A plastic display case has a threaded neck at each end, M29×1, with at least 7.5 mm of thread behind its face. Design the hand-tightened piece that clamps a flange onto such a neck; the same piece serves both ends, so we need 40,000 a year.

Measured from the neck's face: the flange is 27.6 mm across and 1.5 mm thick. Behind it the clamped part continues at 26 mm diameter. At one end this is a long tube; at the other it stops 3.5 mm from the face, where a flat gasket must find both parts flush.

The fitter applies about 4 Nm with wet or oily fingers. A hand on the unit tips the flange with up to 14.5 Nm. The case's flat back lies 16.8 mm from the axis, and nothing may stand out beyond it. Outdoor splash, -10 to 65 °C.

Flange and flush face fix the lip: 3.5 - 1.5 = 2 mm thick, with a 26.2 mm hole for the 26 mm part. The tipping moment peaks at 14,500 / (π × 13.5²) = 25 N per mm of lip, or 13 MPa in shear. Glass-filled nylon carries that and keeps its thread under clamping, so no metal is needed.

At 40,000 a year it is moulded on a core that unscrews, which asks for a thread along the pull and open at one end. The piece is 10.4 mm long. About 6.9 mm of thread engages, and at least 0.6 mm stays free before the neck's thread ends.

Fingers need corners, so the outside has twelve sides. At 33.4 mm over the corners it stays 0.1 mm inside the plane of the case's back. The sides taper by 0.6° toward the lip for release. One flat has a shallow sunk pad, which runs out at the lip and releases. Its floor stays plain: a dimple only 0.2 mm deeper, closed all round, would hook on the cavity as the piece is drawn out, and nothing here needs one.

The part in build123d (millimetres):

```python
"""Collar. z = 0 is the lip's outer face, 3.5 mm out from the neck's face; the thread opens toward +z, where the neck enters."""

import math
from build123d import *

DRAFT = 0.6
ON_BASE = (Align.CENTER, Align.CENTER, Align.MIN)
TUBE_D = 26
NECK_D = 29
COLLAR_D = 33.4
COLLAR_L = 10.4
COLLAR_FLATS = 12
COLLAR_LIP = 2

flat = COLLAR_D / 2 * math.cos(math.pi / COLLAR_FLATS)
with BuildPart() as collar:
    with BuildSketch(Plane.XY.offset(COLLAR_L)):
        RegularPolygon(COLLAR_D / 2, COLLAR_FLATS, rotation=180 / COLLAR_FLATS)
    extrude(amount=-COLLAR_L, taper=DRAFT)
    chamfer(collar.edges().group_by(Axis.Z)[0], 0.5)
    with Locations((0, 0, COLLAR_L)):
        CounterBoreHole(TUBE_D / 2 + 0.1, NECK_D / 2, COLLAR_L - COLLAR_LIP)
    # sunk pad on one flat, open at the lip so that it releases
    with Locations((flat + 0.25, 0, 0)):
        Box(1, 3, COLLAR_L - 2, align=ON_BASE, mode=Mode.SUBTRACT)

result = collar.part
```
